- Job: carry a robot's wrist from the elbow's roll drive, with the wiring inside.
- Datum: elbow centre; x runs along the roll axis. The wrist centre is at x = 324 mm, and the wrist's bend axis is parallel to z.
- Roll drive: faces +x, output face at x = 129.5, boss 33.96 mm in diameter, twelve M3 threads on a 54 mm circle (at 22.5, 45 and 67.5 degrees in each quarter, counted from z) with a 3 mm dowel on its -z side, fixed race 80 mm up to x = 117.5 and its screw heads up to x = 120.5, sealed rim at x = 110.5.
- Wrist drive: faces +z, output face at z = 84, boss 27.96 mm, eight M3 threads on a 44 mm circle (the first at 22.5 degrees from x) with a 3 mm dowel on its +x side, fixed race 70 mm up to z = 72.5 and its screw heads up to z = 75.5, sealed rim at z = 66.5.
- The tool head turns about the bend axis and must fold right back. It is 84 mm in diameter up to 148 mm from the wrist centre, then 63 mm up to 155 mm. Between 114 and 145 mm a button block stands out to 57.5 mm from the head's axis; while it is within 80 degrees of facing the link, the controller keeps the head 35 degrees from folded back.
- Moment at the elbow: 29 N m steady, 70 N m peak.
- Dust and splashes; 800 a year.

Folding the tool back decides the shape. The head sweeps the space between elbow and wrist, so the link rises from its root in a curve and runs beside that space. About 3 mm remains at the closest place, with the button block turned away; facing the link, the block would strike it. The gap can crush a finger: the bend drive's 36 N m peak gives about 230 N at 155 mm. Before the arm works beside people, its controller must hold the force there under 140 N.

The two hubs stand at right angles, joined by a curved hollow for the wires. A sand casting in A356 makes this in one piece, round a core that is broken out afterwards. It is treated to T6, as the screw heads would sink into softer metal. Walls are nominally 4.5 mm.

The narrowest part, about 53 mm wide and 40 mm deep, lies between x = 236 and 260. Even the full 70 N m would give only about 10 MPa there.

Each hub has an opening opposite its drive, so that the screws can be reached. The one at the root lies in a 71 mm pocket, with its lid sunk out of the tool's way. Hubs and cover seats are milled, then edges are tumbled and the outside painted.

The part in CadQuery (millimetres):

```python
"""Forearm."""

import math
import cadquery as cq

FOREARM = 324
CLEARANCE = {2: 2.4, 2.5: 2.7, 3: 3.4, 6: 6.6}
COUNTERBORE = {2: 4.2, 2.5: 5, 3: 6.5}
LEAD_IN = 0.5
DOWEL_SLIP = 3.02
RECESS = 9  # the seat lies this deep in the housing
CASING_FLANGE = 4.5
PLATE = 3
OUTPUT_FLANGE = 4.5
FLANGE_SCREWS = (90, 270)
WALL = 4.5
WEB = 6  # flange of a link
WEB_SPOT = 1.5  # depth of the spot faces in it
LUG = 10
COVER_SINK, COVER_LAND = 2.2, 0.7  # the bore for a cover's spigot: its depth, and how far it lies inside the cover's edge
SEAL_RAMP = 20
BORE_RAMP = 1.1
COVER_LUG = 7
SCOOP_RISE = 10


class Size:
    """The sizes of one two-axis module."""

    def __init__(self, band, band_width, barrel, stem, cover, cover_circle, race, race_width,
                 hat, spline, spline_width, link_screws, pilot, bracket_spot):
        self.barrel = barrel  # from the crossing of the axes to the end of the barrel
        self.stem = stem  # to the end of the stem
        self.cover = cover
        self.cover_circle = cover_circle
        self.race = race
        self.spline = spline
        self.link_screws = link_screws  # in each quarter turn
        self.pilot = pilot
        self.bracket_spot = bracket_spot

        self.spline_circle = spline - 6
        self.opening = self.spline_circle + 9.5
        self.collar = band + 0.5
        self.bracket_at = (self.spline_circle / 2 - 3, -1)
        self.cover_bore = cover - 2 * COVER_LAND
        self.z_hat = CASING_FLANGE + PLATE
        self.z_race = self.z_hat + hat + race_width
        self.z_spline = self.z_race + 1 + spline_width
        self.z_link = self.z_spline + OUTPUT_FLANGE
        self.z_web = self.z_link + WEB
        self.z_rim = RECESS + band_width  # band_width: from the housing to the link


MEDIUM = Size(band=85, band_width=10.5, barrel=62.5, stem=100, cover=70, cover_circle=56,
              race=80, race_width=16, hat=3, spline=60, spline_width=6.5, link_screws=(22.5, 45, 67.5),
              pilot=34, bracket_spot=15)
SMALL = Size(band=75, band_width=9, barrel=57.5, stem=95, cover=64, cover_circle=52,
             race=70, race_width=14, hat=2.5, spline=50, spline_width=6, link_screws=(22.5, 67.5),
             pilot=28, bracket_spot=14)
FOREARM_ROWS = (
    ((159, 0), (111, 0), 44, 44, 2.5, 0.3, 4, 2),
    ((161.5, 18), (111.5, 24), 43, 42.5, 1.5, 2, 4, 3.5),
    ((168, 35), (112.5, 55), 39, 37, 1.5, 7, 4, 5),
    ((177.5, 47), (125, 82), 35, 32, 1.5, 8, 4, 5),
    ((191, 56), (152, 100), 32, 27, 1.5, 4.5, 4, 4),
    ((211, 68.5), (192, 110.5), 29, 23, 1.5, 2.5, 4, 4),
    ((236, 75.5), (229, 115), 26.5, 21, 1.5, 2, 4, 4),
    ((260, 77.5), (260, 117.5), 26.5, 21.5, 1.5, 2, 4, 4),
    ((286, 73.5), (286, 118.5), 31, 26, 1.5, 2, 3, 4),
    ((308, 68.5), (308, 116.5), 37, 33, 0.8, 1, 2, 3),
    ((FOREARM, 67.5), (FOREARM, 115.2), 39, 36, 0.3, 0.3, 2, 2.5))
WRIST_SEAT = 114.5
WRIST_SCOOP = (66, 17)
HEEL_SEAT = 154.5
ROOT_HUB = cq.Plane(origin=(MEDIUM.stem - RECESS, 0, 0), xDir=(0, 0, 1), normal=(1, 0, 0))
WRIST_HUB = cq.Plane(origin=(FOREARM, 0, SMALL.barrel - RECESS), xDir=(-1, 0, 0), normal=(0, 0, 1))
HEEL_COVER = cq.Plane(origin=(HEEL_SEAT, 0, 0), xDir=(0, 0, 1), normal=(1, 0, 0))
WRIST_COVER = cq.Plane(origin=(FOREARM, 0, WRIST_SEAT), xDir=(-1, 0, 0), normal=(0, 0, 1))


def circle(d, angles):
    return [(d / 2 * math.cos(math.radians(a)), d / 2 * math.sin(math.radians(a))) for a in angles]


def link_holes(s):
    return circle(s.spline_circle, [quarter + a for quarter in range(0, 360, 90) for a in s.link_screws])


def dowel_hole(s):
    return circle(s.spline_circle, [180])


def level(z, at):
    """A face that looks along +z of a frame."""
    return cq.Workplane(at).workplane(offset=z)


def bores(face, points, d, depth):
    """Plain holes into a face; a negative depth goes the other way."""
    return face.pushPoints(points).circle(d / 2).extrude(-depth)


def turned(profile, at):
    """A profile of (diameter, z), revolved about the z axis of a frame."""
    half = cq.Workplane(cq.Plane(origin=at.origin, xDir=at.xDir, normal=at.yDir * -1))
    return half.polyline([(d / 2, z) for d, z in profile]).close().revolve(360, (0, 0, 0), (0, 1, 0))


def link_section(row, wall):
    (x0, z0), (x1, z1), belly, back, belly_crown, back_crown, belly_round, back_round = row
    across = cq.Vector(x1 - x0, 0, z1 - z0)
    low, high = wall, across.Length - wall
    a, b = (low + belly_crown, belly - wall), (high - back_crown, back - wall)
    bulge = 0.1 + (belly - back) / 6
    outline = (
        cq.Workplane("XY")
        .moveTo(a[0], -a[1])
        .sagittaArc((b[0], -b[1]), -bulge)
        .threePointArc((high, 0), b)
        .sagittaArc(a, -bulge)
        .threePointArc((low, 0), (a[0], -a[1]))
        .close()
    )
    face = cq.Face.makeFromWires(outline.val())
    for side, radius in (("<X", belly_round), (">X", back_round)):
        face = face.fillet2D(radius, cq.Workplane(obj=face).vertices(side).vals())
    plane = cq.Plane(origin=(x0, 0, z0), xDir=across, normal=across.cross(cq.Vector(0, 1, 0)))
    return face.moved(cq.Location(plane))


def link_body(rows, wall=0):
    """A loft through the rows, closed round at each end about the joint's axis."""
    sections = [link_section(row, wall) for row in rows]
    body = cq.Workplane(obj=cq.Solid.makeLoft([section.outerWire() for section in sections]))
    one_side = cq.Workplane("XY").box(1000, 1000, 1000, centered=(True, False, True)).val()
    for k, way in ((0, 1), (-1, -1)):
        (x0, z0), (x1, z1) = rows[k][:2]
        foot, across = cq.Vector(x0, 0, z0), cq.Vector(x1 - x0, 0, z1 - z0)
        half = sections[k].intersect(one_side).Faces()[0]
        body = body.union(cq.Workplane(obj=cq.Solid.revolve(half, 180, foot, foot + across * way)))
    return body


def scoop(s, seat, ramp, grow=0):
    """The ramp by which a link's back falls to the seat of a cover."""
    return (
        level(-grow, seat)
        .circle(s.cover / 2 + 0.5 + grow / 2)
        .workplane(offset=SCOOP_RISE)
        .moveTo(-ramp[1], 0)
        .circle(ramp[0] + grow / 2)
        .loft()
    )


def hub_block(s, hub):
    """Keeps the core off a link's skirt and web."""
    return bores(level(s.z_web + WEB_SPOT, hub), [(0, 0)], s.race + 2 * WALL, s.z_web)


def hub_collar(s, hub):
    return bores(level(s.z_rim, hub), [(0, 0)], s.collar, -11)


def hub_profile(s):
    """The room for gear and output flange, and the pilot bore."""
    heads = s.z_race + 4
    return [(0, s.z_rim), (s.race + 1 + 2 * LEAD_IN, s.z_rim), (s.race + 1, s.z_rim + LEAD_IN), (s.race + 1, heads), (s.spline + 12, heads), (s.spline + 12, s.z_link),
            (s.pilot + 2 * LEAD_IN, s.z_link), (s.pilot, s.z_link + LEAD_IN), (s.pilot, s.z_web + WEB_SPOT), (0, s.z_web + WEB_SPOT)]


def hub_features(body, s, hub):
    """Where a link is bolted to an output: recess, pilot, dowel and screw circle."""
    return (
        body.cut(turned(hub_profile(s), hub))
        .cut(bores(level(s.z_web, hub), link_holes(s), CLEARANCE[3], WEB))
        .cut(bores(level(s.z_link, hub), dowel_hole(s), DOWEL_SLIP, -WEB))
        .cut(bores(level(s.z_web, hub), link_holes(s) + dowel_hole(s), COUNTERBORE[3], -WEB_SPOT))
        .cut(bores(level(s.z_web, hub), [s.bracket_at], s.bracket_spot, -WEB_SPOT))
        .cut(bores(level(s.z_web, hub), [s.bracket_at], 2.5, WEB))
    )


def cover_rim(room, s, seat, ramp=None):
    """Keeps the core off the rim under a cover, and opens the hand hole in it."""
    if ramp:
        room = room.cut(scoop(s, seat, ramp, WALL))
    else:
        room = room.cut(bores(level(-WALL, seat), [(0, 0)], s.cover + 1 + 2 * WALL, -30))
    hand_hole = level(-WALL - 1, seat).circle(s.opening / 2).extrude(WALL + 1)
    lugs = (
        level(-COVER_LUG, seat)
        .polarArray(s.cover_circle / 2 + 15, 90, 360, len(FLANGE_SCREWS))
        .slot2D(30 + LUG, LUG)
        .extrude(COVER_LUG)
    )
    return room.union(hand_hole).cut(lugs)


def flare(length):
    """What an O-ring's lead-in of this length adds to a bore's diameter."""
    return 2 * length * math.tan(math.radians(SEAL_RAMP))


def cover_features(body, s, seat):
    lead_in = [(0, 0), (s.cover_bore + flare(BORE_RAMP), 0), (s.cover_bore, -BORE_RAMP), (0, -BORE_RAMP)]
    return (
        body.cut(bores(level(0, seat), [(0, 0)], s.cover_bore, COVER_SINK))
        .cut(turned(lead_in, seat))
        .cut(bores(level(0, seat), circle(s.cover_circle, FLANGE_SCREWS), 3, COVER_LUG))
    )


def forearm_outside():
    return (
        link_body(FOREARM_ROWS)
        .union(hub_collar(MEDIUM, ROOT_HUB))
        .union(hub_collar(SMALL, WRIST_HUB))
    )


def forearm_room():
    room = (
        link_body(FOREARM_ROWS, WALL)
        .cut(hub_block(MEDIUM, ROOT_HUB))
        .cut(hub_block(SMALL, WRIST_HUB))
    )
    room = cover_rim(room, MEDIUM, HEEL_COVER)
    return cover_rim(room, SMALL, WRIST_COVER, WRIST_SCOOP)


arm = forearm_outside().cut(scoop(SMALL, WRIST_COVER, WRIST_SCOOP)).cut(forearm_room())
arm = hub_features(arm, MEDIUM, ROOT_HUB)
arm = hub_features(arm, SMALL, WRIST_HUB)
arm = arm.cut(bores(level(0, HEEL_COVER), [(0, 0)], MEDIUM.cover + 1, -25))
arm = cover_features(arm, MEDIUM, HEEL_COVER)
arm = cover_features(arm, SMALL, WRIST_COVER)

result = arm
```
